Please design the seal between a cast connector box and its flat steel lid, on the back of an industrial robot. It must keep out dust and splashed coolant (IP54), and survive the lid being taken off for service.

The box's opening is 202 × 148 mm. Its corners are cut off at 45°, 21 mm along each side, and rounded to 8 mm. Round the opening runs a rebate 3.6 mm wide and 2 mm deep, measured from the rim. Its inner side is open to the box. The lid is screwed down until it touches the rim outside the rebate, so the seal can't hold it off. Four M5 screws at the corners do the clamping. Yearly need: 1,200.

Four corner screws on a long lid give little pressure between them, so the seal must be soft. I use closed-cell foam sheet of nitrile rubber (NBR), because EPDM foam swells in the oil that coolant carries. It is die cut in one piece; a closed ring has no joint to leak.

The sheet is 3 mm thick and the rebate 2 mm deep, so the lid squeezes it by a third when metal meets metal. The rim sets that squeeze, not the fitter.

The inner edge follows the 202 × 148 mm opening. The ring is 3.3 mm wide, which leaves 0.3 mm to the rebate's outer wall for laying it in. The sheet is self-adhesive on one side, so the ring stays in the box when the lid comes off.

CAD program (build123d, mm):

```python
"""Box gasket."""

import math
from build123d import *

BOX_W = 210
BOX_H = 156
BOX_WALL = 6
LID_W, LID_H = BOX_W + 4, BOX_H + 4
BOX_CORNER, BOX_CORNER_R = 21, 8
BOX_REBATE = 3.6
BOX_GASKET_T = 3
CUT = Mode.SUBTRACT


def outline(plane, points, radius=0):
    with BuildSketch(plane) as sketch:
        Polygon(*(points if sum(a[0] * b[1] - a[1] * b[0] for a, b in zip(points, [*points[1:], points[0]])) > 0 else points[::-1]), align=None)
        if radius:
            fillet(sketch.vertices(), radius)
    return sketch.sketch


def box_mouth(plane, grow=0):
    """The opening of the box, or a line that far outside it."""
    u, v, notch = LID_W / 2 - BOX_WALL + grow, LID_H / 2 - BOX_WALL + grow, BOX_CORNER + grow * (2 - math.sqrt(2))
    return outline(plane, [(u, v - notch), (u - notch, v), (notch - u, v), (-u, v - notch), (-u, notch - v), (notch - u, -v), (u - notch, -v), (u, notch - v)], BOX_CORNER_R + grow)


with BuildPart() as part:
    extrude(box_mouth(Plane.XY, BOX_REBATE - 0.3), BOX_GASKET_T)
    extrude(box_mouth(Plane.XY), BOX_GASKET_T, mode=CUT)

result = part.part
```
